An outdoor rover carries its battery low in a welded steel hull. This part keeps the pack from sliding sideways on the floor.

- The pack is 230 mm wide, 100 long and 205 high, and weighs 7.8 kg. Its lower edges have 3 mm chamfers.
- It stands on a 3 mm rubber pad, 224 × 80 mm, that lies on this part.
- Bulkheads 54 mm before and behind the pack's middle limit its travel lengthwise. A strap holds it down from above.
- The hull's floor is flat 2 mm steel and must stay watertight, so no holes through it.
- Kerbs and transport give 3 g sideways: 230 N.
- The pack is lifted in and out from above.
- 30 a year.

No hole may pierce the floor, so the tray is welded to it. That calls for the floor's own kind of steel: 2 mm S235, laser cut, with both ends folded up.

The upturned ends are 231 mm apart inside, which leaves the pack 0.5 mm on each side. They stand 45 mm high, well above the pad and the pack's chamfer. If all 230 N pressed at the very top of one end, the fold would see 230 × 43 / 53 = 187 MPa, below the steel's 235 MPa yield. Count on contact near the top: the pack's centre of mass lies some 60 mm above the ends, so it leans over their edge until the strap holds it.

The tray is 80 mm long, so 14 mm stays free to each bulkhead. Two openings of 60 × 36 mm in its base give the welder inside edges to weld to the floor, about 180 mm of seam each. The pad covers them afterwards.

CAD program (CadQuery, mm):

```python
"""Battery tray."""

import cadquery as cq

SHEET, BEND_R = 2, 2
BATTERY_W = 230
WIDTH, HEIGHT = 80, 45

x = BATTERY_W / 2 + 0.5 + SHEET

outside = (
    cq.Workplane("XY")
    .rect(2 * x, WIDTH)
    .extrude(HEIGHT)
    .edges("|Y and <Z")
    .fillet(BEND_R + SHEET)
)
inside = (
    cq.Workplane("XY", origin=(0, 0, SHEET))
    .rect(2 * (x - SHEET), WIDTH)
    .extrude(HEIGHT - SHEET)
    .edges("|Y and <Z")
    .fillet(BEND_R)
)
# welded to the hull's floor round these openings
openings = (
    cq.Workplane("XY")
    .pushPoints([(-52, 0), (52, 0)])
    .rect(60, 36)
    .extrude(SHEET)
    .edges("|Z")
    .fillet(8)
)

result = outside.cut(inside).cut(openings)
```
